- Top plate of a rover's wrist box. It carries a fan and a camera bracket, and lets three camera leads through.
- Datum: x from the wrist's pitch axis, y from its middle. The plate lies on edges 40 above the axis.
- Side plates: 4.76 thick, inner faces at y = ±49, M3 threads at x = 66, 110 and 158.
- Fan centred at x = 98: 60 square, screw holes on a 50 mm square.
- Camera bracket: foot from x = 143 to 167, 82 wide, M3 screws at x = 153, y = ±25.
- Camera leads: one rubber bush for a 12 mm hole takes all three, flange 14, on the middle line between fan and bracket.
- Keep out of x < 58, where the forearm folds in at full pitch, and of x > 176, where the gripper rolls.
- Light loads, dust, shaking. One a year.

Three things share a plate little more than 100 mm long, so their order sets the layout. The fan ends at x = 128 and the bracket begins at 143. The bush's 14 mm flange just fits between, so its hole goes at x = 135.5. That leaves a 3.5 mm web to the fan's 56 mm opening.

The plate runs from x = 60 to 168. It stays 2 mm out of the folding forearm's space and 8 mm from the gripper. At 108.7 mm wide it covers both side plates and stands 0.6 mm over them.

I use 3.04 mm 6061, cut by laser, then drilled and tapped in a jig. That thickness holds six turns of M3, so fan and bracket need no nuts inside a closed box. Six clearance holes of 3.4 mm take the screws into the side plates.

The model, in FreeCAD:

```python
"""Wrist top. x and y run from the brief's datum; z = 0 is the plate's underside, 40 above the pitch axis."""

import FreeCAD as App
import Part
from FreeCAD import Vector

T3 = 3.04
T5 = 4.76
T8 = 7.94
CLEARANCE = {2.5: 2.9, 2.9: 3.3, 3: 3.4, 3.5: 3.9, 4: 4.5, 5: 5.5, 6: 6.6}
BOTH = (-1, 1)


def square_of(dx, dy, x=0.0, y=0.0):
    return [(x + i * dx / 2, y + j * dy / 2) for i in BOTH for j in BOTH]


def barrel(d, z0, z1, *places):
    """A cylinder along the z axis of each place."""
    return [Part.makeCylinder(d / 2, z1 - z0, Vector(x, y, z0)) for x, y in places]


FAN_HOLES = {60: 50, 80: 71.5}  # the standard hole squares of 60 and 80 mm fans
OUTPUT = 9
WRIST = 169
WIDE = 40 + OUTPUT


def edge_bolts(half_width, xs):
    """Through a top or bottom plate into the edges of both side plates."""
    return [(x, s * (half_width + T5 / 2)) for x in xs for s in BOTH]


WRIST_FAN_SEAT = (98, 0)
WRIST_SKIN_BOLTS = edge_bolts(WIDE, (66, 110, 158))
CAMERA_X = 153
CAMERA_LEAD_X = 135.5
CAMERA_MOUNT_BOLTS = [(CAMERA_X, s * 25) for s in BOTH]


def skin(start, end, half_width):
    """A link's top or bottom plate."""
    outside = half_width + T5 + 0.6
    plate = Part.makeBox(end - start, 2 * outside, T3, Vector(start, -outside, 0))
    corners = [e for e in plate.Edges if e.BoundBox.ZLength > T3 / 2]
    return plate.makeFillet(2, corners)


def fan_opening(seat):
    x, y = seat
    screws = square_of(FAN_HOLES[60], FAN_HOLES[60], x, y)
    return barrel(56, -1, T3 + 1, seat) + barrel(3, -1, T3 + 1, *screws)


BUSH_HOLE = 12


def make_wrist_top():
    holes = fan_opening(WRIST_FAN_SEAT)
    holes += barrel(BUSH_HOLE, -1, T3 + 1, (CAMERA_LEAD_X, 0))
    holes += barrel(CLEARANCE[3], -1, T3 + 1, *WRIST_SKIN_BOLTS)
    holes += barrel(3, -1, T3 + 1, *CAMERA_MOUNT_BOLTS)
    return skin(60, WRIST - OUTPUT + T8, WIDE).cut(Part.makeCompound(holes))


result = make_wrist_top()
Part.show(result)
```
